A gearmotor steers a tow tractor's drive wheel through this pinion, which meshes with a ring gear of 114 teeth, module 3, 20°, at 199.5 mm between centres. Heights are measured down from the shoulder of the motor's shaft. The shaft is 20 mm thick and 29.5 mm long, with a 6 mm key and an M8 thread in its end for a button head screw, its head 4.4 mm high, with a 28 × 3 mm washer. The ring's teeth lie from 17 to 41 mm, and a stop arm sweeps past just below 41 mm. Pinion and gearmotor are lowered together through a 68 mm hole. The peak is 83 N m, in both directions. 200 a year are needed.

The centre distance leaves 2 × 199.5 / 3 − 114 = 19 teeth. Their tip circle is 63 mm, which passes the 68 mm hole.

At 83 N m the tooth force is 83 / 0.0285 = 2.9 kN. The teeth run from 14 to 39 mm below the shoulder, so 22 mm of them are in mesh and bend at about 2,900 / (22 × 3 × 0.31) = 142 MPa. As the load reverses and few teeth share the wear, I use 16MnCr5, case hardened after hobbing, with the bore ground afterwards.

The hub above the teeth is 40 mm across, below the 49.5 mm root circle, so the hob runs out freely. Under the teeth, a recess 30 mm wide and 9 mm deep hides washer and screw head from the stop arm. The bore is 30 mm long, 0.5 mm more than the shaft, so the washer presses the pinion against the shoulder.

The model, in CadQuery:

```python
"""Steering pinion. z = 0 is its lower end, 39 mm below the shoulder of the motor's shaft; z points up, toward the motor."""

import math
import cadquery as cq


def polar(radius, angle):
    return radius * math.cos(math.radians(angle)), radius * math.sin(math.radians(angle))


KEYS = {10: (3, 3, 14), 19: (6, 6, 20), 20: (6, 6, 22), 25: (8, 7, 22), 34: (10, 8, 32)}  # DIN 6885 by shaft: width, height, length
KEY_DEPTH = {3: (1.8, 1.4), 6: (3.5, 2.8), 8: (4, 3.3), 10: (5, 3.3)}  # in shaft and hub
RING_M = 3
STEER_TEETH = 19
STEER_SHAFT = 20
STEER_PINION_W = 25
STEER_PINION_H = 39
STEER_RECESS = 9


def tip_radius(module, teeth):
    return module * (teeth + 2) / 2


BACKLASH = 0.06  # of the module, off each gear
PINION_TIP = tip_radius(RING_M, STEER_TEETH)
CHAMFER = 0.5


def teeth(module, count):
    """An involute gear of 20 degrees with a tooth on +x."""
    pitch, base = module * count / 2, module * count / 2 * math.cos(math.radians(20))
    root, tip = pitch - 1.25 * module, pitch + module
    involute = lambda r: math.sqrt(r * r / base ** 2 - 1) - math.acos(base / r)
    half = lambda r: math.degrees((math.pi / 2 - BACKLASH) / count + involute(pitch) - involute(r))
    radii = [base + (tip - base) * (k / 4) ** 1.5 for k in range(5)]
    step = 360 / count
    gear = cq.Workplane("XY").moveTo(*polar(root, -half(base)))
    for k in range(count):
        middle = k * step
        rising = [polar(r, middle - half(r)) for r in radii]
        falling = [polar(r, middle + half(r)) for r in reversed(radii)]
        gear = (
            gear.lineTo(*rising[0])
            .spline(rising[1:], includeCurrent=True)
            .threePointArc(polar(tip, middle), falling[0])
            .spline(falling[1:], includeCurrent=True)
            .lineTo(*polar(root, middle + half(base)))
            .threePointArc(polar(root, middle + step / 2), polar(root, middle + step - half(base)))
        )
    return gear.close()


# The turned shape, a hair wider than the teeth so that their tips stay whole
outer = PINION_TIP + 0.01
turned = (
    cq.Workplane("XZ")
    .polyline([
        (15 + CHAMFER, 0),
        (outer - CHAMFER, 0),
        (outer, CHAMFER),
        (outer, STEER_PINION_W - CHAMFER),
        (outer - CHAMFER, STEER_PINION_W),
        (20, STEER_PINION_W),
        (20, STEER_PINION_H - CHAMFER),
        (20 - CHAMFER, STEER_PINION_H),
        (STEER_SHAFT / 2 + CHAMFER, STEER_PINION_H),
        (STEER_SHAFT / 2, STEER_PINION_H - CHAMFER),
        (STEER_SHAFT / 2, STEER_RECESS),
        (15, STEER_RECESS),
        (15, CHAMFER),
    ])
    .close()
    .revolve(360, (0, 0), (0, 1))
)

key_width = KEYS[STEER_SHAFT][0]
key_reach = STEER_SHAFT / 2 + KEY_DEPTH[key_width][1]
keyway = cq.Workplane("XY").box(key_reach, key_width, STEER_PINION_H, centered=(False, True, False))

pinion = teeth(RING_M, STEER_TEETH).extrude(STEER_PINION_H).intersect(turned).cut(keyway)

result = pinion
```
